At the back of the robot's outer arm, a cable conduit ends on a sheet metal roof plate high above the casting. Something has to carry its pull down to the casting.

Heights are from the arm's datum. The casting offers a flat upright face, 36 mm wide, from the deck that juts out under it at 45 mm up to 66 mm, with M4 threads at 51 mm (6 mm to each side) and 60 mm (12 mm to each side). The roof plate has a tab in the same plane with M4 nuts at 211 mm, 11 mm to each side. Assume 25 N at 234 mm, square to that plane, with nothing else helping. Your piece shows in a window of the plastic cover, which narrows from 39.6 mm at 44 mm to 36.6 mm at its top, 218 mm. It should fill that window neatly. 300 a year.

As a free-standing strip it bends over its thin side: 25 N x 168 mm = 4.2 N m at the top of the casting's face. At 4 mm thick and about 38 mm wide that is 41 MPa and just under 1 mm of movement at the roof. At 2 mm it would be some 165 MPa and over 7 mm, and the conduit would rock the roof at every move. So it is 4 mm, in mild steel for its stiffness.

The outline runs from 46 to 217.5 mm and tapers from 39 to 36 mm, so a gap of about 0.3 mm stays even along the window's sides. The corners are rounded 2 mm.

Six plain 4.5 mm holes take M4 screws from behind. There is no bend and no thread, so after the laser it only needs deburring before powder coating. It is cut with nitrogen, as the oxide on an oxygen-cut edge would shed the powder.

The model, in CadQuery:

```python
"""User plate support. Takes the conduit's pull down to the frame; it shows in the back of the cover."""

import cadquery as cq

CLEAR = {3: 3.4, 4: 4.5, 5: 5.5, 6: 6.6, 8: 9}
PLATE = 4


def both_sides(*points):
    return [(x, side * y) for x, y in points for side in (-1, 1)]


SUPPORT_LOW_HOLES = both_sides((51, 6), (60, 12))  # height, across
SUPPORT_TOP_HOLES = both_sides((211, 11))
SUPPORT_FROM, SUPPORT_TO, SUPPORT_HALF = 46, 217.5, (19.5, 18)

side = [(SUPPORT_FROM, SUPPORT_HALF[0]), (SUPPORT_TO, SUPPORT_HALF[1])]
support = (
    cq.Workplane("XY")
    .polyline([(u, -v) for u, v in side] + side[::-1])
    .close()
    .extrude(PLATE)
    .edges("|Z")
    .fillet(2)
)
holes = (
    cq.Workplane("XY")
    .pushPoints(SUPPORT_LOW_HOLES + SUPPORT_TOP_HOLES)
    .circle(CLEAR[4] / 2)
    .extrude(PLATE)
)

result = support.cut(holes)
```
